Stacked 64 mm high, these sheets form the magnetic stator of a three-phase stepper motor that holds 4.52 Nm. Inside turns a 49.8 mm rotor with 50 teeth at 7.2°, with 0.1 mm of air gap. Each phase has two coils on opposite sides, 90 turns of 0.5 mm wire each, wound in place by a needle. From the axis, the stack must let four M4 tie screws through on a 45 × 74.4 mm rectangle. A 4 mm spring pin is pressed in 38.5 mm left of the axis and 20.5 mm up, seen from the rear; it bears on the bare cut edge of every sheet and earths it. The stack stays within an 85 mm square and clears four M6 bolt heads, 10 mm across, on a 70 mm square. The end shields centre themselves in its bore. The outside is exposed to the weather of a machine hall and gets painted. The yearly need is 1.28 million.

Three phases with two coils each make six poles. Sixty degrees is 8⅓ rotor pitches, so neighbouring poles stand a third of a pitch out of step and opposite ones are in step.

Each pole is 13 mm wide and widens into a shoe with eight teeth. Their gaps are 2 mm wide and, once the bore is honed, 1.2 mm deep. The teeth stand at 7.05° instead of the rotor's 7.2°, so they don't all line up at once, which softens the detent. Slot mouths of 3.4 mm let the winding needle in.

The tie screws' holes lie at 59° from the level, behind the root of a pole, where no slot comes near. The corners are recessed with a 7 mm radius, which leaves about 2.8 mm round the bolt heads.

Over a million sheets a year justify a progressive die, in 0.5 mm M400-50A. The 50 mm bore is finished by honing once the stack is wound and varnished, because the air gap has no room for a film. So the die punches the bore at 49.9 mm, for 0.05 mm of stock all round. Punched at 50 mm, it would have nothing to spare, and honing off the same 0.05 mm would widen the air gap from 0.1 to 0.15 mm.

The part in CadQuery (millimetres):

```python
"""Stator lamination."""

import math
import cadquery as cq

FRAME = 85
HALF = FRAME / 2
FLAT_END, NOTCH = 25.1, 28.6
NOTCH_SLOPE = (NOTCH - FLAT_END) / (HALF - NOTCH)
NOTCH_R, LOBE_R = 7, 4
FLUTE_D, FLUTE_DEPTH, FLUTE_HEIGHTS = 1.6, 0.3, (33.2, 35.2, 37.2)  # fine flutes along the stack
M4_CLEAR = 4.5
TIE_GRID = (45, 74.4)
STACK_PIN_AT = (-38.5, 20.5)
STACK_PIN_D = 4
SHEET = 0.5
POLES, POLE_W, BORE_D, SLOT_R = 6, 13, 50, 36.8
HONING = 0.05  # stock all round the punched bore; BORE_D is its size once honed
POLE_TEETH, POLE_PITCH, POLE_GAP_W, POLE_GAP_DEPTH = 8, 7.05, 2, 1.2
SHOE_ROOT, SHOE_TIP_R, SLOT_OPENING, SLOT_CORNER = 29.5, 27.2, 3.4, 2


def polar(radius, angle):
    return radius * math.cos(math.radians(angle)), radius * math.sin(math.radians(angle))


def turned(point, angle):
    return polar(math.hypot(*point), math.degrees(math.atan2(point[1], point[0])) + angle)


def axis_distance(edge):
    return math.hypot(edge.Center().x, edge.Center().y)


def body():
    corner = [(HALF, FLAT_END), (NOTCH, NOTCH), (FLAT_END, HALF)]
    return (
        cq.Workplane("XY")
        .polyline([turned(point, angle) for angle in range(0, 360, 90) for point in corner])
        .close()
        .extrude(SHEET)
        .edges("|Z")
        .filter(lambda e: axis_distance(e) > HALF)
        .fillet(LOBE_R)
        .edges("|Z")
        .filter(lambda e: axis_distance(e) < HALF)
        .fillet(NOTCH_R)
    )


def winding_slot():
    """The winding slot between the poles at 0 and 60 degrees, without its opening."""
    pitch = 360 / POLES
    back = (math.sqrt(SLOT_R**2 - (POLE_W / 2) ** 2), POLE_W / 2)
    side = [polar(SHOE_TIP_R, pitch / 2 - 3), (SHOE_ROOT, POLE_W / 2), back]
    other = [turned((x, -y), pitch) for x, y in side]
    return (
        cq.Workplane("XY")
        .polyline([*reversed(other), *side])
        .threePointArc(polar(SLOT_R, pitch / 2), other[-1])
        .close()
        .extrude(SHEET)
        .edges("|Z")
        .filter(lambda e: axis_distance(e) > SHOE_ROOT)
        .fillet(SLOT_CORNER)
    )


def pole_gap_angles():
    """The gaps between the teeth of all poles."""
    return [pole * 360 / POLES + (gap - (POLE_TEETH - 2) / 2) * POLE_PITCH for pole in range(POLES) for gap in range(POLE_TEETH - 1)]


lamination = body().pushPoints([(0, 0)]).circle(BORE_D / 2 - HONING).cutBlind(SHEET)

slot = winding_slot()
for pole in range(POLES):
    lamination = lamination.cut(slot.rotate((0, 0, 0), (0, 0, 1), pole * 360 / POLES))

pole_gaps = [
    cq.Location((0, 0, 0), (0, 0, 1), angle) * cq.Location((BORE_D / 2 + POLE_GAP_DEPTH - 2, 0, 0))
    for angle in pole_gap_angles()
]
lamination = (
    lamination.polarArray(BORE_D / 2, 180 / POLES, 360, POLES)
    .rect(6, SLOT_OPENING)
    .cutBlind(SHEET)
    .pushPoints(pole_gaps)
    .slot2D(4, POLE_GAP_W)
    .cutBlind(SHEET)
    .rarray(*TIE_GRID, 2, 2)
    .circle(M4_CLEAR / 2)
    .cutBlind(SHEET)
    .pushPoints([STACK_PIN_AT])
    .circle(STACK_PIN_D / 2)
    .cutBlind(SHEET)
)

for y in FLUTE_HEIGHTS:
    x = NOTCH - (y - NOTCH) * NOTCH_SLOPE + FLUTE_D / 2 - FLUTE_DEPTH
    lamination = lamination.rarray(2 * x, 2 * y, 2, 2).circle(FLUTE_D / 2).cutBlind(SHEET)

result = lamination
```
